The mast of a plastering robot is held by a telescopic stay that leans 14.7°: a painted 50 mm square tube slides 15 mm each way in a painted 60 mm square tube with 2 mm walls. At the open upper end of the outer tube the inner one needs a guide, 200 a year. The inner tube may be 0.5 mm over size and the outer one 0.6 mm, plus 0.16 mm of paint, and both have outer corner radii of 4 mm. The stay is pinned at both ends, so the guide bears little more than the sideways part of its weight, 9 kg × 9.81 × sin 14.7° = 22 N. Mortar dust settles here and nobody will grease it.

With 22 N of side load and no grease, a plastic guide is enough. Acetal runs dry on paint without scraping it off. A moulding tool would not pay at 200 a year, so the collar is milled from plate.

- The body is 76 mm square and 24 mm high.
- The lower 12 mm is a 61 mm socket over the outer tube. The largest painted tube measures 60.76 mm, so it still goes on.
- The upper 12 mm guides the inner tube in a 51 mm opening. The largest tube there measures 50.66 mm.
- The step between them rests on the outer tube's end and sets the height.

Two M4 threads in opposite walls, 6 mm from the lower edge, take screws whose tips peg into matching holes in the outer tube. The collar then can't ride up with the inner one.

The model, in CadQuery:

```python
"""Stay collar."""

import cadquery as cq

STAY_TUBE = 60
RAM = 50
COLLAR_W = 76
COLLAR_H = 24
COLLAR_SKIRT = 12


def square(side, radius, height):
    return (
        cq.Workplane("XY")
        .box(side, side, height, centered=(True, True, False))
        .edges("|Z")
        .fillet(radius)
    )


collar = (
    square(COLLAR_W, 6, COLLAR_H)
    .cut(square(STAY_TUBE + 1, 4, COLLAR_SKIRT))  # EN 10219 tube at its largest, with paint
    .cut(square(RAM + 1, 4, COLLAR_H))
    .faces(">Y")
    .workplane(origin=(0, COLLAR_W / 2, COLLAR_SKIRT / 2))
    .hole(4)
)

result = collar
```
